Needed: 20,000 a year of a cross-piece that keeps the two side plates of a toy robot apart at the tail, and protects its wiring.

Datum: centre of the slots in the plates, x toward the tail, mm.
- The plates are 2.5 thick with 18.8 between them. Each has a slot 7.9 long (along x) and 2.7 high.
- The motor ends 30 ahead of the datum. A 2 mm rod crosses 19 ahead and 9 below.
- Two leads, 1.3 across, run from the tail to the motor's solder tags. Their far ends are already soldered, so they can't be threaded through a hole.
- A child's tug on the leads must not reach the tags.
- The leads go in after the first plate and before the second.
- Assembled by hand, without glue or tools.

This is a 2.5 mm plywood plate, laser-cut, 29 long and 18.8 wide, so its edges bear on both side plates. A tab on each side, 8 long, presses into the 7.9 slot and ends flush with the plate's outer face. Chamfers of 0.3 start it.

The leads decide the rest. Since they can't be threaded, they need notches open at one edge. There are two, 3 wide and 10 apart, both opening toward the second side plate, which closes them when it goes on. The leads pass up through one and down through the other, so a tug tightens them round the 7 mm of wood between.

The notches run just past the middle, so the leads lie near the robot's centre. On the closed side 7.9 of wood still joins the piece together.

CAD program (CadQuery, mm):

```python
"""Brace. The notches for the leads open to the right, where the second side plate shuts them."""

import cadquery as cq

PLY = 2.5  # basswood model plywood
LEAD_IN = 0.3
GEARBOX_T = 18.8
BRACE, BRACE_TAB_L = cq.Vector(83, -3), 8
BRACE_FRONT, BRACE_BACK = 61, 90
LEAD_NOTCHES, LEAD_NOTCH_W = (76, 66), 3  # the leads are laid in from the side, which takes a pull off the motor's tags
PLATE_IN = GEARBOX_T / 2
PLATE_OUT = PLATE_IN + PLY

body = (
    cq.Workplane("XY")
    .box(BRACE_BACK - BRACE_FRONT, 2 * PLATE_IN, PLY, centered=(False, True, True))
    .translate((BRACE_FRONT - BRACE.x, 0, 0))
)
notches = (
    cq.Workplane("XY")
    .pushPoints([(x - BRACE.x, PLATE_IN / 2) for x in LEAD_NOTCHES])
    .slot2D(PLATE_IN + LEAD_NOTCH_W, LEAD_NOTCH_W, 90)
    .extrude(PLY, both=True)
)
brace = (
    cq.Workplane("XY")
    .box(BRACE_TAB_L, 2 * PLATE_OUT, PLY)
    .edges("|Z")
    .chamfer(LEAD_IN)
    .union(body)
    .cut(notches)
)

result = brace
```
